The probe of a capacitive position sensor needs a holder inside the wall of a nanopositioner's frame. Taking Y from the wall's centre line and Z from the frame's outer face, four M1.6 screws come through the wall at Y ±5.75 mm, Z 3.2 and 10.1 mm, and project 2.2 mm inside; the probe plate, 0.5 mm thick, is bonded to the holder's far face over Y ±5 mm, Z 5 to 12 mm, with a tab down to Z 2.5 mm. The target's face is 3.5 mm from the wall, and the gap between the plates must be 0.5 mm and even. The opening is 15.8 mm wide, from Z 0.9 to 12.25 mm. It is used in laboratory air and carries no outside load; 800 are needed a year.

Here the thickness sets the measurement: 3.5 mm to the target, less the 0.5 mm gap and the 0.5 mm plate, leaves 2.5 mm. The holder is therefore a flat block of 6061-T6, laser-cut, drilled and tapped, then lapped parallel to that thickness.

Its outline is 15 x 10.5 mm, which leaves 0.4 mm at each side of the opening. The top edge is at Z 12 mm, so the probe plate can be bonded flush with it.

The four holes are tapped right through. The screws engage over 2.2 mm, more than one diameter, and their tips end 0.3 mm short of the bonded face, so they cannot push the plate off. About 0.9 mm of metal or more remains between each hole and the nearest edge.

CAD program (FreeCAD, mm):

```python
"""Sensor holder, lying flat: X and Y here are the brief's Y and Z, and Z runs from the bonded face to the wall."""

import FreeCAD as App
import Part
from FreeCAD import Vector

SCREW_PITCH_Y, SCREW_Z = 11.5, (3.2, 10.1)
SCREW_D = 1.6
HOLDER_W, HOLDER_T, HOLDER_Z0, HOLDER_Z1 = 15, 2.5, 1.5, 12
SCREWS = [(y * SCREW_PITCH_Y / 2, z) for y in (-1, 1) for z in SCREW_Z]

holder = Part.makeBox(HOLDER_W, HOLDER_Z1 - HOLDER_Z0, HOLDER_T,
                      Vector(-HOLDER_W / 2, HOLDER_Z0, 0))
holes = [Part.makeCylinder(SCREW_D / 2, HOLDER_T + 2, Vector(x, y, -1))
         for x, y in SCREWS]
holder = holder.cut(holes)

result = holder
Part.show(result)
```
